Where a 3 mm fibre cable leaves a plug, people bend it sideways. This part eases the bend and closes the shell's cable opening.

All distances from the shell's rear face:
- The two shell halves close round the part. Inside is a slot from 1.05 to 2.85, 9.9 wide and 8.2 high; a 6.8 round hole leads out.
- The crimped cable end fills the middle: 4.1 diameter out to 3.1 behind the face, then 3.7 from 3.6 to 7.0. Bare cable follows.
- Handle rails run alongside, 14.6 apart. A crossbar joins them below the cable from 20.6 to 22.8, its top 3.6 under the cable's axis.
- A door stands 72 behind the face, and the cable must turn before it.
- Fibre bend radius: 30 or more.

The part is pushed on over the crimp. Conditions: dry air, 0 to 70 °C. Quantity: 200,000 a year.

A bend-easing part needs to be stiff at the plug and soft at its tip. TPE, moulded round a core pin, gives that in one piece.

A collar of 9.4 × 8 mm and 1.5 mm thick is caught in the shells' slot; being oblong, it cannot turn. The 6.8 mm neck fills the hole, and a foot of 10 × 9.2 mm covers the opening from outside.

Behind it a cone tapers from 9.2 to 5 mm and ends 28 mm from the shell. With a 30 mm bend and half the cable, that takes 59.5 of the 72 mm. Ten slots, 0.8 mm wide, cut the cone down to a core that tapers from 6.6 to 4.2 mm, so it yields more toward the tip. The slots would close only at a bend of about 11 mm or less, so the core's stiffness has to keep the 30 mm, which needs a test.

The bore grips the crimped sleeve lightly and narrows to 3 mm at the tip.

CAD program (CadQuery, mm):

```python
"""Boot. X runs along the cable's axis into the shell, whose rear face is at x = REAR; Z is the height."""

import cadquery as cq

REAR = -18
CABLE_D = 3
FLANGE_X = -14.2
SHOULDER_D = 4.2
BARREL_D = 3.2
BARREL_L = 6.9
SPIGOT_FROM = 7.4
ANCHOR_L = 10.8
CRIMP_BORE, CRIMP_WALL = CABLE_D - 0.2, 0.45
COLLAR_FROM, COLLAR_TO, COLLAR_W, COLLAR_H, NECK_D = -16.8, -15.3, 9.4, 8, 6.8
BOOT_W, BOOT_H, BOOT_R, BOOT_BLEND = 10, 9.2, 2.6, -23
CONE_FROM, CONE_D, BOOT_END, BOOT_END_D = -25.5, 9.2, -46, 5
SLOTS, SLOT_W, SLOT_PITCH, CORE_D, CORE_END_D = 10, 0.8, 1.9, 6.6, 4.2


def boot_bore():
    """Half of the bore's section: a seat on the sleeve, then a taper to the jacket."""
    seat, crimp, end = BARREL_D / 2 + CRIMP_WALL, CRIMP_BORE / 2 + CRIMP_WALL, FLANGE_X - ANCHOR_L
    return [(COLLAR_TO, SHOULDER_D / 2), (FLANGE_X - BARREL_L, seat - 0.03), (FLANGE_X - SPIGOT_FROM, crimp + 0.1), (end - 0.2, crimp + 0.05),
            (end - 1, CABLE_D / 2 + 0.2), (BOOT_END, CABLE_D / 2)]


def rounded_rect(width, height, radius):
    return cq.Sketch().rect(width, height).vertices().fillet(radius).reset()


def turned(points):
    """Revolve a half section about the X axis."""
    return cq.Workplane("XY").polyline(points).close().revolve(360, (0, 0, 0), (1, 0, 0))


def boot_body():
    foot = rounded_rect(BOOT_W, BOOT_H, BOOT_R)
    cone_start = rounded_rect(CONE_D, CONE_D, CONE_D / 2 - 0.01)
    blend = (
        cq.Workplane("YZ", origin=(BOOT_BLEND, 0, 0))
        .placeSketch(foot, cone_start.moved(cq.Location(cq.Vector(0, 0, CONE_FROM - BOOT_BLEND))))
        .loft()
    )
    grip = cq.Workplane("YZ", origin=(BOOT_BLEND, 0, 0)).placeSketch(foot).extrude(REAR - BOOT_BLEND)
    collar = (
        cq.Workplane("YZ", origin=(COLLAR_FROM, 0, 0))
        .placeSketch(rounded_rect(COLLAR_W, COLLAR_H, 1.5))
        .extrude(COLLAR_TO - COLLAR_FROM)
    )

    cone = turned([(BOOT_END, 0), (CONE_FROM, 0), (CONE_FROM, CONE_D / 2), (BOOT_END, BOOT_END_D / 2)])
    slots = (
        cq.Workplane("XY")
        .pushPoints([(CONE_FROM - k * SLOT_PITCH - SLOT_W / 2, CONE_D / 2) for k in range(SLOTS)])
        .rect(SLOT_W, CONE_D)
        .revolve(360, (0, 0, 0), (1, 0, 0))
    )
    core = turned([(BOOT_END, 0), (COLLAR_FROM, 0), (COLLAR_FROM, NECK_D / 2), (CONE_FROM, NECK_D / 2), (CONE_FROM, CORE_D / 2), (BOOT_END, CORE_END_D / 2)])

    return blend.union(grip).union(collar).union(core.union(cone.cut(slots)))


result = boot_body().cut(turned([(COLLAR_TO, 0), *boot_bore(), (BOOT_END, 0)]))
```
